Behind the steering pinion of a field robot, the pocket between two steel plates has to be closed against straw, stones and fingers, yet open quickly for greasing. Measure from the middle between the plates, at the underside of the steel bridge that joins them. The plates are 8 mm thick, centred at 40 mm to each side, and their rear edges lie in one upright plane. Each edge has an M4 thread 30 mm up. The bridge fills the 72 mm between the plates but ends 18.8 mm ahead of their rear edges, and behind it the pocket is open from below. A box tube runs across the top, its underside 63 mm up. Nothing limits the room to the rear. There is no working load beyond knocks and mud. Eight a year.

This is one laser-cut piece of 2 mm 5052-H32 sheet, folded once and powder coated. A flat cover shuts the pocket only from behind: below, between bridge and cover, it leaves a slot of 72 by 18.8 mm open, and fingers, straw and stones can reach the pinion through it. So this one has a lip along its lower edge, 70 mm wide, that reaches 16 mm forward from the plates' rear edges. That leaves 2.8 mm to the bridge and 1 mm to each plate, and the cover still comes straight off. The fold's inside radius is 2 mm. A relief cut at each end of it, 2 mm wide and 6 mm high, ends 2 mm above the bend, so that the sheet doesn't tear there.

It is 92 mm wide. The plates' outer faces are 88 mm apart, so it laps them by 2 mm on each side and hides their edges. It starts level with the bridge's underside and is 61 mm high, which leaves 2 mm under the box tube, so that it comes straight off to the rear.

Two 4.5 mm holes at 40 mm to each side and 30 mm up take M4 screws into the plate edges. Two screws are enough for a cover without load, and make greasing quick. The corners have a 3 mm radius for the hands that take it off.

The model, in CadQuery:

```python
"""Pinion cover. Shuts the room between the plates from behind, and with its lip from below, and comes off for greasing; Y is the height above its lower edge, and the plates end at z = 0."""

import cadquery as cq

BEAM_H = 50
BEAM_Z = 350
BEAM_TOP = BEAM_Z + BEAM_H
KING_FLANGE_T = 10
PINION_Z = BEAM_TOP + KING_FLANGE_T - 1
STIRRUP_W = 88
STIRRUP_T = 8
BRIDGE_T = 15
BRIDGE_Z = PINION_Z - 2 - BRIDGE_T
GUARD_T = 2
LIP_W = 70
LIP_L = 16  # forward from the plates' rear edges
RELIEF_W = 2  # at each end of the fold
RELIEF_H = 6
GUARD_SCREW_Z = 422
SPINE_Z = 455
PASS = {3: 3.4, 4: 4.5, 5: 5.5, 6: 6.6, 8: 9, 10: 11, 12: 13}
UP = (True, False, False)


def guard_screws():
    return [side * (STIRRUP_W - STIRRUP_T) / 2 for side in (-1, 1)]


cover = (
    cq.Workplane("XY")
    .box(STIRRUP_W + 2 * GUARD_T, SPINE_Z - GUARD_T - BRIDGE_Z, GUARD_T, centered=UP)
    .edges("|Z")
    .fillet(3)
    .cut(cq.Workplane("XY").box(LIP_W + 2 * RELIEF_W, RELIEF_H, GUARD_T, centered=UP))
)

fold = (
    cq.Workplane("YZ")
    .moveTo(0, -LIP_L)
    .lineTo(GUARD_T, -LIP_L)
    .lineTo(GUARD_T, -GUARD_T)
    .tangentArcPoint((2 * GUARD_T, 0), relative=False)  # the bend's inside
    .lineTo(RELIEF_H, 0)
    .lineTo(RELIEF_H, GUARD_T)
    .lineTo(2 * GUARD_T, GUARD_T)
    .tangentArcPoint((0, -GUARD_T), relative=False)  # the bend's outside
    .close()
    .extrude(LIP_W / 2, both=True)
    .edges("|Y and <Z")
    .fillet(3)  # the lip's front corners
)

result = (
    cover.union(fold)
    .faces(">Z")
    .workplane(origin=(0, 0, GUARD_T))
    .pushPoints([(x, GUARD_SCREW_Z - BRIDGE_Z) for x in guard_screws()])
    .hole(PASS[4])
)
```
